Refrigerant R134a, at about 15 bar when it condenses at 55 °C, enters and leaves two finned coils through end pieces that also form the coils' first and last passes. Measured along the pass from the middle of the fins, these fill 91.6 mm to each side with collars of 9.97 mm bore, and side plates with 10.1 mm holes end at 97.75 mm; an 8 mm return bend is brazed on at one side, and at the other an 8 mm line, which arrives from behind, 120 mm from the middle. One coil has a fan that reaches 67 mm behind the pass, the other an insulated wall from 50 to 71 mm behind it, and the line's joint must lie beyond either, where a torch can reach it without burning the foam. Each machine takes four, or 1,200 a year.

One shape can serve both coils if it reaches past the thicker obstacle, so the tube crosses the fins, turns 90 degrees and ends 100 mm behind them. That is 29 mm beyond the foam. The line enters by 10 mm, which keeps the joint 19 mm away from it. That gap alone doesn't save the foam, since the copper carries the heat along: during brazing, a wet cloth must be wrapped round the tube between joint and foam, and a heatproof mat must shield the foam from the flame.

Copper conducts well, can be expanded into the collars and brazes easily. Tube 10 mm across would be 0.03 mm too large to slide into the 9.97 mm collars, so the part is bent from 9.8 mm tube with a 0.9 mm wall, which slides in with 0.17 mm to spare. Once it is in the fins, a mandrel pushed in from the straight end to 1 mm short of the bend widens the pass to 10 mm. The rear end, which the mandrel doesn't reach, would keep a bore of only 8.0 mm, so a tube expander opens it to 8.2 mm over the line's 10 mm lap before the tube goes into the fins, straight end first. The 8.2 mm bore at both ends takes the 8 mm line and return bend directly, with 0.1 mm all round for the braze, so neither joint needs a coupling. The model shows the tube as it sits in the finished coil, with the pass and the rear end widened. The pressure causes only 1.5 × 8.2 / (2 × 0.9) = 7 N/mm².

The bend's radius is 20 mm, two diameters. It starts 100 mm from the middle, just outside the side plate, so only straight tube passes the hole. The other end stands at 110 mm, which leaves the return bend's 10 mm lap outside the plate too.

The model, in build123d:

```python
"""Coil tail."""

from build123d import *

CUT = Mode.SUBTRACT
TUBE_D = 9.8  # it slides into the fins' 9.97 collars
COIL_D = 10  # where it is widened
COIL_WALL = 0.9
COIL_PITCH = 40
COIL_X = 120
TUBE_X = 110
TAIL = 100  # brazed with a wet cloth round the tube and a heatproof mat over the foam
MANDREL_X = 99  # the mandrel stops here, between side plate and bend
LAP = 10


def piped(path, d, bore=0, mode=Mode.ADD):
    with BuildSketch(Plane(path @ 0, z_dir=path % 0)) as s:
        Circle(d / 2)
        if bore:
            Circle(bore / 2, mode=CUT)
    sweep(s.sketch, path, mode=mode)


def rounded_path(points, r):
    with BuildLine() as line:
        FilletPolyline(*points, radius=r)
    return line.wire()


def boss(d, start, length, axis, mode=Mode.ADD):
    with Locations(Plane(origin=start, z_dir=axis)):
        Cylinder(d / 2, length, align=(Align.CENTER, Align.CENTER, Align.MIN), mode=mode)


def make_tube(points, d, wall, r, wide, lengths):
    """A bent tube of diameter d, widened to wide over some straight lengths."""
    path = rounded_path(points, r)
    with BuildPart() as p:
        for inset, mode in ((0, Mode.ADD), (wall, CUT)):
            piped(path, d - 2 * inset, mode=mode)
            for start, length, axis in lengths:
                boss(wide - 2 * inset, start, length, axis, mode)
    return p.part


U_HALF = COIL_PITCH / 2
COIL_TAIL = ([(TUBE_X, 0, 0), (-COIL_X, 0, 0), (-COIL_X, -TAIL, 0)], TUBE_D, COIL_WALL, U_HALF)
WIDENED = [((-MANDREL_X, 0, 0), MANDREL_X + TUBE_X, (1, 0, 0)),  # the pass, by the mandrel, once it is in the fins
           ((-COIL_X, -TAIL, 0), LAP, (0, 1, 0))]  # the rear end, by a tube expander, beforehand

result = make_tube(*COIL_TAIL, COIL_D, WIDENED)
```
